- This piece hangs a powered hip joint on the pelvic band of a leg orthosis.
- Datum: the hip axis; y up; the middle plane of the joint's fork.
- Fork below: a gap of 29.65 mm between two ears, from y = 68 to 98 mm, 20 mm deep. An M5 screw comes through each ear at y = 85. Two 4 mm spring pins cross ears and part at y = 77 and 93.
- Band above: flat, 6.35 mm thick, covering y = 106 to 168 mm on the wearer's side. Its face lies 6 mm from the middle plane. Four M5 countersunk screws come from the wearer's side at x = ±20, y = 128 and 156.
- Load: 60 N m about the hip axis, either way, plus side knocks on the leg.
- The joint is taken off for service.
- Indoors, beside clothing. 2 a year.

The part is a tongue below and a pad above. The tongue is 29.6 mm wide, 0.05 mm less than the fork's gap, and starts at y = 72, 4 mm clear of its floor. The pad, 66 mm square, begins at 102, clear of the fork's tips.

A thickness of 12 mm leaves 3.5 mm beside an M5 thread tapped through the edge. Across the M5 thread the tongue keeps about 1,020 mm³, so 60 N m makes only 59 MPa. The four band screws sit 24.4 mm from their centre and take about 615 N each.

I choose 7075-T6 for its hard threads and pin holes, because the joint comes off for service. At two a year it is milled from plate, then drilled and tapped across in a jig. Two round pockets, 28 mm across and 9 mm deep, lighten the pad. They open toward the band, which covers them. Fillets of 3.5 mm ease the neck. Square edges would catch clothing, so the whole outline is chamfered 0.5 mm. The wearer's side has the chamfer too, because the band leaves the pad's lowest 4 mm bare.

The part in FreeCAD (millimetres):

```python
"""Hip plate."""

import FreeCAD as App
import Part
from FreeCAD import Vector

UP = Vector(0, 0, 1)
DOWN = Vector(0, 0, -1)
AFT = Vector(-1, 0, 0)
FORK_BOLT = 85
FORK_SEAT = 29.6
FORK_PINS = (77, 93)
FORK_PIN_D = 4
TUBE_END = 72
HIP_PLATE_W, HIP_PLATE_T, HIP_PLATE_NECK, HIP_PLATE_TOP = 66, 12, 102, 168
HIP_PLATE_EDGE = 0.5  # chamfer, so that clothing doesn't catch
HIP_SCREWS = [(x, y) for x in (-20, 20) for y in (128, 156)]


def drill(points, along, d, depth):
    return [Part.makeCylinder(d / 2, depth, Vector(*point), along) for point in points]


def upright_edges(shape, x):
    """The vertical edges at x and -x."""
    return [e for e in shape.Edges if e.BoundBox.ZLength > 1 and abs(abs(e.CenterOfMass.x) - x) < 0.01]


HIP_PLATE_HOLES = drill([(x, y, HIP_PLATE_T / 2) for x, y in HIP_SCREWS], DOWN, 5, HIP_PLATE_T)
HIP_POCKETS = drill([(0, y, -HIP_PLATE_T / 2) for y in (120, 151)], UP, 28, HIP_PLATE_T - 3)
HIP_TONGUE_HOLES = drill([(FORK_SEAT / 2, FORK_BOLT, 0)], AFT, 5, FORK_SEAT)
HIP_TONGUE_HOLES += drill([(FORK_SEAT / 2, y, 0) for y in FORK_PINS], AFT, FORK_PIN_D, FORK_SEAT)

body = Part.makeBox(HIP_PLATE_W, HIP_PLATE_TOP - HIP_PLATE_NECK, HIP_PLATE_T,
                    Vector(-HIP_PLATE_W / 2, HIP_PLATE_NECK, -HIP_PLATE_T / 2))
tongue = Part.makeBox(FORK_SEAT, HIP_PLATE_TOP - TUBE_END - 1, HIP_PLATE_T,
                      Vector(-FORK_SEAT / 2, TUBE_END, -HIP_PLATE_T / 2))
plate = body.fuse(tongue).removeSplitter()
plate = plate.makeFillet(4, upright_edges(plate, HIP_PLATE_W / 2))
plate = plate.makeFillet(3.5, upright_edges(plate, FORK_SEAT / 2))

outline = [e for e in plate.Edges if abs(abs(e.CenterOfMass.z) - HIP_PLATE_T / 2) < 0.01]
plate = plate.makeChamfer(HIP_PLATE_EDGE, outline)  # the outline of both faces
plate = plate.cut(HIP_PLATE_HOLES + HIP_POCKETS + HIP_TONGUE_HOLES)

result = plate
Part.show(result)
```
